Three switchable magnets hold a welding arm to steel, and this wall joins two neighbouring magnets and supports the round pad above them. From the arm's axis at floor level, the magnets lie on radial lines 120° apart, from 92 to 147 mm out; each is 58 mm wide and 46 mm high, with M6 threads in its flanks 105 and 135 mm out and 16 mm up, while the pad, 166 mm across, has its underside at 58 mm. The arm can pull one magnet upward with 600 N, shared by the walls on its two flanks, and twists the base with 107 N·m. Two such walls go into each base, 600 a year, and they must not weaken the magnets' grip.

Steel beside a magnet would draw off part of its field, so the wall is aluminium. 5052-H32 bends cold and can be welded to the pad. It is laser cut from 4 mm sheet and bent twice.

The middle runs straight between the magnets. Each end turns out by 30° to lie flat on a magnet's flank. The inside bend radius is 5 mm. Two 6.6 mm holes in each leg meet the magnet's threads.

The wall is 54 mm high and starts 4 mm above the floor, so only the magnets touch the steel. One leg takes 300 N about 37 mm beyond the pad's edge. That is 11 N·m on 4 x 54² / 6 = 1,940 mm³, or 6 MPa, so the height comes from the pad and not from strength.

The middle has a 56 x 24 mm slot, and the legs' upper outer corners are cut off by 24 x 14 mm.

The part in CadQuery (millimetres):

```python
"""Base side."""

import math

import cadquery as cq

CLEAR = {2.5: 2.9, 3: 3.4, 4: 4.5, 5: 5.5, 6: 6.6, 8: 9}
MAGNET_TO = 147
MAGNET_W = 58
MAGNET_SCREWS = (105, 135)
MAGNET_SCREW_Z = 16
SIDE_T, SIDE_R, SIDE_ROOT, SIDE_GAP, SIDE_H, SIDE_NOSE, SIDE_WINDOW = 4, 5, 80, 4, 54, (24, 14), (56, 24)


def side_point(r, depth=0):
    """A point on the side's right arm, at r along the magnet and a depth below the sheet's outside."""
    a, v = math.radians(30), MAGNET_W / 2 + depth
    return r * math.cos(a) - v * math.sin(a), r * math.sin(a) + v * math.cos(a)


def make_base_side():
    """It runs from the magnet at 150 degrees to the one at 30; z = 0 is its lower edge, 4 mm above the floor."""
    # each bend turns by 30 degrees and starts this far from its outer corner
    bend = (SIDE_R + SIDE_T) * math.tan(math.radians(15))
    root_x, root_y = side_point(SIDE_ROOT)
    flat_x = root_x - bend
    out_bend, out_end = side_point(SIDE_ROOT + bend), side_point(MAGNET_TO)
    in_bend, in_end = side_point(SIDE_ROOT + bend, SIDE_T), side_point(MAGNET_TO, SIDE_T)

    plate = (
        cq.Workplane("XY")
        .moveTo(-out_end[0], out_end[1])
        .lineTo(-out_bend[0], out_bend[1])
        .tangentArcPoint((-flat_x, root_y), relative=False)
        .lineTo(flat_x, root_y)
        .tangentArcPoint(out_bend, relative=False)
        .lineTo(*out_end)
        .lineTo(*in_end)
        .lineTo(*in_bend)
        .tangentArcPoint((flat_x, root_y + SIDE_T), relative=False)
        .lineTo(-flat_x, root_y + SIDE_T)
        .tangentArcPoint((-in_bend[0], in_bend[1]), relative=False)
        .lineTo(-in_end[0], in_end[1])
        .close()
        .extrude(SIDE_H)
    )

    nose = (
        cq.Workplane("XZ")
        .polyline([(MAGNET_TO - SIDE_NOSE[0], SIDE_H), (MAGNET_TO, SIDE_H - SIDE_NOSE[1]), (MAGNET_TO, SIDE_H)])
        .close()
        .extrude(MAGNET_W, both=True)
    )
    screws = (
        cq.Workplane("XZ")
        .pushPoints([(r, MAGNET_SCREW_Z - SIDE_GAP) for r in MAGNET_SCREWS])
        .circle(CLEAR[6] / 2)
        .extrude(MAGNET_W, both=True)
    )
    for angle in (30, 150):
        plate = plate.cut(nose.rotate((0, 0, 0), (0, 0, 1), angle))
        plate = plate.cut(screws.rotate((0, 0, 0), (0, 0, 1), angle))

    window = (
        cq.Workplane("XZ", origin=(0, root_y, SIDE_H / 2))
        .slot2D(*SIDE_WINDOW)
        .extrude(-SIDE_T)
    )
    return plate.cut(window)


result = make_base_side()
```
